In a freezer chamber at -30 °C, a microtome of up to 15 kg stands over a stainless floor that slopes down to the rear at 30°, and this part joins the two. The microtome's flat base, 188 mm wide and 254 mm long down the slope, lies parallel to the floor and 35.4 mm above it; three M6 screws come down through it 9 mm behind its front edge, at 82 and 50 mm left and 82 mm right of its centreline. The weight pulls down the slope with 15 x 9.81 x sin 30° = 74 N, cutting adds 20 N square to it, meltwater from the daily defrost must run past, the chamber is wiped with 70% ethanol, and 400 are built a year.

An upturned channel does the job with two bends: a flat top for the base and two legs that stand on the slope. It is laser-cut and folded from 3.04 mm stainless 304, which bears meltwater and ethanol and can be welded to the stainless floor.

The legs run down the slope. Water passes between and beside them, and the 74 N pull acts along the sheet, its stiff direction. Each leg has 184 mm of foot to weld.

The top is 254 mm long like the base, and its flat is 180 mm wide, so it supports the base to within about 4 mm of each side edge. At the front the legs are cut back, by 22 mm at the top and 70 mm at the foot.

Once the channel is welded down, a loose nut can still be held under it with a spanner from the open front, where 32 mm is clear, but it takes a second hand, and a dropped nut slides away down the slope. The three 7 mm holes therefore have M6 nuts welded beneath them beforehand.

The part in build123d (millimetres):

```python
"""Pedestal.

x runs to the right from the base's centreline, y down the slope and z square to the floor.
The origin is 134 behind the base's front edge and 135 above the channel's top.
"""

from build123d import *

HEAVY = 3.04
Z = Vector(0, 0, 1)
TILT = 30
CREASE_Y = 385
FLOOR_Z = 640
TOME = Pos(86, 350, 857) * Rot(-TILT, 0, 0)
BASE_Z, BASE_T, BASE_HALF, BASE_FRONT, BASE_END = -115, 20, 94, -134, 120
GROOVE_X = -50
BASE_SCREWS = [(x, -125) for x in (-82, GROOVE_X, 82)]


def seats(way, at, points):
    """Places on the plane at that distance along an axis, each facing that way."""
    axis = [abs(c) for c in way].index(1)
    return [Plane((*p[:axis], at, *p[axis:]), z_dir=way).location for p in points]


def holes(d, depth, places):
    with Locations(*places):
        Hole(d / 2, depth)


def prism(plane, points, amount, both=False, mode=Mode.ADD):
    extrude(plane * Face(Wire.make_polygon(points)), amount, dir=plane.z_dir, both=both, mode=mode)


def folded(plane, points, t, amount, both=False, radius=1):
    """Bent sheet whose middle runs through the points; the inner radius is in thicknesses."""
    with BuildSketch() as section:
        with BuildLine():
            FilletPolyline(*points, radius=(radius + 0.5) * t)
        trace(line_width=t)
    extrude(plane * section.sketch, amount, dir=plane.z_dir, both=both)


ramp = (TOME.inverse() * Pos(0, CREASE_Y, FLOOR_Z)).position.Z
h, top, side = HEAVY / 2, BASE_Z - BASE_T, BASE_HALF + 0.5
with BuildPart() as pedestal:
    folded(Plane.XZ.offset(-BASE_FRONT), [(-side, ramp), (-side, top - h), (side, top - h), (side, ramp)], HEAVY, BASE_FRONT - BASE_END)
    for s in (-1, 1):  # the legs stand back under the base
        prism(Plane.YZ.offset(s * side), [(BASE_FRONT, top), (BASE_FRONT, ramp), (BASE_FRONT + 70, ramp), (BASE_FRONT + 22, top - 14), (BASE_FRONT + 22, top)], 1.5 * HEAVY + 1, both=True, mode=Mode.SUBTRACT)
    holes(7, HEAVY, seats(Z, top, BASE_SCREWS))

result = pedestal.part
```
